A robot's head needs a front shell round its depth camera, 50 a year, removable for access to the camera. Measured from the centre of the spine tube's front face at the level of the column's top edge, the column below is 152 mm wide and reaches 48 mm forward, but only 30 mm at the floor of a recess that is open at the top, 124 mm wide in front and 98 mm wide at that floor, two M4 screws come out of the spine 64 mm up and 16 mm either side and stand 10 mm proud, and the rear shell meets this one 5 mm ahead of the face. The camera, 90 mm wide with a 25 mm square section, looks 58° down with the centre of its front 85 mm ahead and 13 mm up, and nothing may block its view; the shell carries only itself and knocks.

A camera tilted this far fits best in a barrel lying across the head. Its centre is 60 mm ahead of the spine and 54 mm up. The camera's front edges then lie 49.6 mm from that centre, and an inside radius of 51 mm clears them by 1.4 mm. The wall is 2.5 mm across most of its width.

A slot 100 mm wide and 25 mm high is cut along the line of sight, so that the camera looks straight through it. Below, a 14 mm neck carries on the column's outline. Two solid horns rise at the sides.

Two 12 mm bosses bear on the spine and hold M4 inserts for the screws from behind, so none shows in front. A rib 4 mm thick and 52 mm wide hangs from the crown and ties them to the shell.

The curves and the hanging rib would need a complicated mould. PA12 printed in powder, sanded and painted white, needs none.

The part in FreeCAD (millimetres):

```python
"""Head front. Forward is -y and up is z; the brief's datum on the spine's front face lies at (0, -75, 424)."""

import math
import FreeCAD as App
import Part
from FreeCAD import Vector

WALL = 2.5
COLUMN_X = 76
COLUMN_Y0 = -123
COLUMN_PART = -80
COLUMN_Y1 = 0
COLUMN_Z1 = 424
RECESS_Y = -105
HEAD_Y, HEAD_Z, HEAD_R, HEAD_RIM, HORN_Y, HORN_Z, HORN_R, HORN_X0, HORN_X1 = -135, 478, 53.5, 0.5, -122, 552, 12, 58, 70
HEAD_WIDEST, HEAD_NOSE_X = -65, 66
GAZE, VISOR_W, VISOR_H = 58, 100, 25
CORE = 60
CORE_Y = -45
CORE_Y0 = CORE_Y - CORE / 2
HEAD_SCREWS = [(-16, 488), (16, 488)]
X, Y, Z = Vector(1, 0, 0), Vector(0, 1, 0), Vector(0, 0, 1)


def at_y(y, spots):
    return [Vector(x, y, z) for x, z in spots]


def rod(spots, way, d, length):
    """Cylinders that start at the spots."""
    return [Part.makeCylinder(d / 2, length, spot, way) for spot in spots]


def block(x0, x1, y0, y1, z0, z1):
    return Part.makeBox(x1 - x0, y1 - y0, z1 - z0, Vector(x0, y0, z0))


def line(a, b):
    return Part.LineSegment(a, b).toShape()


def arc(a, b, c):
    return Part.Arc(a, b, c).toShape()


def outline(points, radii):
    """Edges along the points; each inner point has a corner radius, and 0 keeps it sharp."""
    edges, at = [], points[0]
    for a, b, c, r in zip(points, points[1:], points[2:], radii):
        if r:
            u, v = (a - b).normalize(), (c - b).normalize()
            half = u.getAngle(v) / 2
            start, end = b + u * (r / math.tan(half)), b + v * (r / math.tan(half))
            middle = b + (u + v).normalize() * (r / math.sin(half) - r)
            edges += [line(at, start), arc(start, middle, end)]
            at = end
        else:
            edges.append(line(at, b))
            at = b
    return edges + [line(at, points[-1])]


def face(edges):
    return Part.Face(Part.Wire(edges))


HEAD_SLANT = 7  # the crown falls toward the back
GAZE_AT = App.Placement(Vector(0, HEAD_Y, HEAD_Z), App.Rotation(X, 90 + GAZE))  # z is the depth camera's line of sight


def head_side(r, horn, wall):
    """The head seen from the side: a barrel of radius r, a crown that falls to the back, and the horn if asked."""
    polar = lambda a: Vector(0, HEAD_Y + r * math.cos(math.radians(a)), HEAD_Z + r * math.sin(math.radians(a)))
    crown, back = polar(90 - HEAD_SLANT), COLUMN_Y1 - wall
    on_crown = lambda y: Vector(0, y, crown.z - (y - crown.y) * math.tan(math.radians(HEAD_SLANT)))
    top, radii = [crown], [22 - wall, 0]
    if horn:
        reach, bearing = math.hypot(HORN_Y - HEAD_Y, HORN_Z + 2 - HEAD_Z), math.degrees(math.atan2(HORN_Z + 2 - HEAD_Z, HORN_Y - HEAD_Y))
        top = [polar(bearing + math.degrees(math.acos(r / reach))), Vector(0, HORN_Y, HORN_Z + 2), on_crown(COLUMN_PART - 6)]
        radii = [HORN_R, 12] + radii
    # from the barrel's foot over its front to the top, then round the back
    barrel = arc(polar(270), polar(180), top[0])
    return face([barrel] + outline([*top, on_crown(back), Vector(0, back, HEAD_Z - r), polar(270)], radii))


def head_plan(inset):
    """The head seen from above: its cheeks curve in toward the front."""
    front = HEAD_Y - HEAD_R - 2
    left, right = [[Vector(s * (x - inset), y, 0) for x, y in ((HEAD_NOSE_X, front), (COLUMN_X, HEAD_WIDEST), (HEAD_NOSE_X, 2 * HEAD_WIDEST - front))] for s in (-1, 1)]
    return face([arc(*left), line(left[2], right[2]), arc(*right[::-1]), line(right[0], left[0])])


def head_body(r, horn, wall, inset, blend):
    side = head_side(r, horn, wall).translated(X * (-COLUMN_X - 1)).extrude(X * (2 * (COLUMN_X + 1)))
    body = side.common(head_plan(inset).extrude(Z * (HORN_Z + 5))).Solids[0]
    return body.makeFillet(blend, [e for e in body.Edges if abs(e.CenterOfMass.x) > HORN_X0])


def head_shell():
    skin, room, cheeks = head_body(HEAD_R + HEAD_RIM, True, 0, 0, 10), head_body(HEAD_R - WALL, False, WALL, WALL + 1, 9), head_plan(0.5)

    # the neck carries the column's section on; only its front is in this part
    x, y0, y1 = COLUMN_X - 0.5, COLUMN_Y0 + 0.5, COLUMN_PART + 5
    section = [Vector(-x, y1, COLUMN_Z1), Vector(-x, y0, COLUMN_Z1), Vector(x, y0, COLUMN_Z1), Vector(x, y1, COLUMN_Z1), Vector(-x, y1, COLUMN_Z1)]
    neck = face(outline(section, [9.5, 9.5, 0])).extrude(Z * 14)
    neck = neck.common(cheeks.extrude(Z * (HORN_Z + 5)))
    head = skin.fuse(neck).removeSplitter()

    # the horns lean in
    lean, rise = COLUMN_X + 0.5 - (HORN_X1 - 2), HORN_Z + 3 - HEAD_Z
    turn = math.atan2(lean, rise)  # half of the arc's angle
    radius = rise / math.sin(2 * turn)
    for s in (-1, 1):
        start, end = Vector(s * (COLUMN_X + 0.5), -200, HEAD_Z), Vector(s * (HORN_X1 - 2), -200, HORN_Z + 3)
        middle = start + Vector(-s * radius * (1 - math.cos(turn)), 0, radius * math.sin(turn))
        outside = [end, Vector(s * (COLUMN_X + 5), -200, end.z), Vector(s * (COLUMN_X + 5), -200, HEAD_Z), start]
        head = head.cut(face([arc(start, middle, end)] + outline(outside, [0, 0])).extrude(Y * 400))

    # the hollow between the horns
    across = App.Placement(Vector(0, HEAD_Y, HEAD_Z), App.Rotation(X, 90 - HEAD_SLANT))
    corners = [(HORN_X0 + 6, HEAD_R + 30), (-HORN_X0 - 6, HEAD_R + 30), (5 - HORN_X0, HEAD_R), (HORN_X0 - 5, HEAD_R), (HORN_X0 + 6, HEAD_R + 30)]
    saddle = face(outline([Vector(x, y, 0) for x, y in corners], [0, 14, 14]))
    head = head.cut(saddle.extrude(Z * -200).transformed(across.toMatrix()))
    head = head.cut(saddle.revolve(Vector(0, 0, 0), X, 180).transformed(across.toMatrix()))

    head = head.cut(room)
    head = head.cut(block(8 - COLUMN_X, COLUMN_X - 8, RECESS_Y + WALL, COLUMN_Y1 - 6, COLUMN_Z1 - 1, COLUMN_Z1 + 14))

    c, h = (VISOR_W - VISOR_H) / 2, VISOR_H / 2
    visor = face([
        line(Vector(-c, -h, 0), Vector(c, -h, 0)),
        arc(Vector(c, -h, 0), Vector(c + h, 0, 0), Vector(c, h, 0)),
        line(Vector(c, h, 0), Vector(-c, h, 0)),
        arc(Vector(-c, h, 0), Vector(-c - h, 0, 0), Vector(-c, -h, 0)),
    ])
    return head.cut(visor.extrude(Z * (2 * HEAD_R)).transformed(GAZE_AT.toMatrix()))


shell = head_shell()
front = shell.cut(block(-COLUMN_X - 1, COLUMN_X + 1, COLUMN_PART, COLUMN_Y1 + 1, COLUMN_Z1 - 1, HORN_Z))
rib = block(-26, 26, COLUMN_PART - 6, COLUMN_PART - 2, HEAD_SCREWS[0][1] - 7, HEAD_Z + HEAD_R - 7.5)  # rib that hangs from the crown
front = front.fuse(rib)
for boss in rod(at_y(CORE_Y0, HEAD_SCREWS), -Y, 12, 14):
    front = front.fuse(boss)
front = front.removeSplitter()
for hole in rod(at_y(CORE_Y0, HEAD_SCREWS), -Y, 5, 12):
    front = front.cut(hole)

result = front
Part.show(result)
```
